Five times a year a robot's arm electronics have to be mounted on its deck, under a metal hood, by one carrier that is screwed from below through the 4 mm deck with ST2.9 x 13 screws. From the deck's centre (x right, y back, in mm), the hood's inside spans x = ±117 and y = -30 to 60 and its roof lies 45 above the deck; hood screws and deck screws share the places (±109, -20) and (±109, 50), and cables rise through a 28 mm hole at (0, 36). It holds a 0.39 kg battery, 75 x 70 x 38, at (-63, 9), which foam under the roof presses down in a 4 mm gap; a circuit board with holes at (2, -6.3), (2, 16), (98, -24) and (98, 16), to be borne at (22, -24) too, beside the battery's plug at (18, -19); a converter with holes at (25, 40) and (95, 40); and an adapter with holes at (-13, -11) and (-13, 17).

All these units need a place at the right height, which one printed floor with posts gives without brackets. The floor is 230 x 88 mm and 3 mm thick, so it fits inside the hood with 1 to 2 mm to spare. The battery stands on it and its top is at 41 mm, which leaves the 4 mm for the foam. A wall that rises 15 mm above the floor, with 0.6 mm of play, keeps it from sliding.

Four 10 mm posts rise the full 45 mm. They take the deck's screws from below and the hood's from above, so the hood rests on them. Studs 7 mm across lift board, converter and adapter 6 mm off the floor, clear of solder points. One more stud without a hole bears the board beside the battery's plug.

PETG is printed on the floor's underside; every wall and post then grows upward without supports.

The model, in FreeCAD:

```python
"""Bay tray. Carries the arm's pack, the power board, the converter and the bus adapter."""

import FreeCAD as App
import Part
from FreeCAD import Vector

UP, DOWN = Vector(0, 0, 1), Vector(0, 0, -1)
SIDES = (1, -1)  # the viewer's right, then left
PILOT = 2.3
BOSS = 8  # round a tapping screw
PACK = (75, 70, 38)
PACK_PLAY = 0.6
WIRE_HOLE, WIRE_HOLE_Y = 28, 36  # through deck and bay tray
BAY_HALF = 117
BAY_FRONT = -32
BAY_REAR = 62
BAY_H = 45
HOOD_T = 2
BAY_POSTS = [(s * 109, y) for s in SIDES for y in (-20, 50)]
BAY_FLOOR, BAY_STUD = 3, 9  # tops of the floor and of the studs, above the deck
BAY_PACK_AT = (-63, 9)
POWER_BOARD_AT = (50, -4)
POWER_BOARD_REST = (-28, -20)
POWER_BOARD_HOLES = [(-48, -2.3), (-48, 20), (48, -20), (48, 20)]
CONVERTER, CONVERTER_AT = (60, 34, 22), (60, 40)
ADAPTER, ADAPTER_AT = (18, 16, 14), (-13, 3)
EAR = 5  # from a module's end to its screw


def posts(points, d, length, way=UP):
    """Cylinders that start at the points and run along way."""
    return [Part.makeCylinder(d / 2, length, Vector(*p), way) for p in points]


def holes(points, d, depth, way=DOWN):
    """Holes that start at the points and run along way."""
    return posts(points, d, depth, way)


def slab(z, width, height, radius, length, centre):
    """Rounded rectangle at height z, extruded upwards."""
    x, y = centre
    box = Part.makeBox(width, height, length, Vector(x - width / 2, y - height / 2, z))
    corners = [e for e in box.Edges if e.BoundBox.ZLength > length / 2]
    return box.makeFillet(radius, corners)


def at_z(points, z):
    return [(x, y, z) for x, y in points]


def moved(points, x, y):
    return [(u + x, v + y) for u, v in points]


BAY_MIDDLE, BAY_DEEP = (BAY_FRONT + BAY_REAR) / 2, BAY_REAR - BAY_FRONT
CONVERTER_HOLES = [(CONVERTER_AT[0] + s * (CONVERTER[0] / 2 + EAR), CONVERTER_AT[1]) for s in SIDES]
ADAPTER_HOLES = [(ADAPTER_AT[0], ADAPTER_AT[1] + s * (ADAPTER[0] / 2 + EAR)) for s in SIDES]
BAY_STUDS = moved(POWER_BOARD_HOLES, *POWER_BOARD_AT) + CONVERTER_HOLES + ADAPTER_HOLES

tray = slab(0, 2 * BAY_HALF - 4, BAY_DEEP - 2 * HOOD_T - 2, 5, BAY_FLOOR, (0, BAY_MIDDLE))
tray = tray.fuse(slab(0, PACK[0] + 6, PACK[1] + 6, 3, 18, BAY_PACK_AT))
tray = tray.cut(slab(BAY_FLOOR, PACK[0] + 2 * PACK_PLAY, PACK[1] + 2 * PACK_PLAY, 0.5, 18, BAY_PACK_AT))
tray = tray.fuse(
    posts(at_z(BAY_POSTS, 0), BOSS + 2, BAY_H)
    + posts(at_z(BAY_STUDS + moved([POWER_BOARD_REST], *POWER_BOARD_AT), 0), BOSS - 1, BAY_STUD)
).removeSplitter()
tray = tray.cut(
    holes(at_z(BAY_POSTS, 0), PILOT, 11, UP)
    + holes(at_z(BAY_POSTS, BAY_H), PILOT, 11)
    + holes(at_z(BAY_STUDS, BAY_STUD), PILOT, BAY_STUD)
    + holes([(0, WIRE_HOLE_Y, 0)], WIRE_HOLE, BAY_FLOOR, UP)
)

result = tray.removeSplitter()
Part.show(result)
```
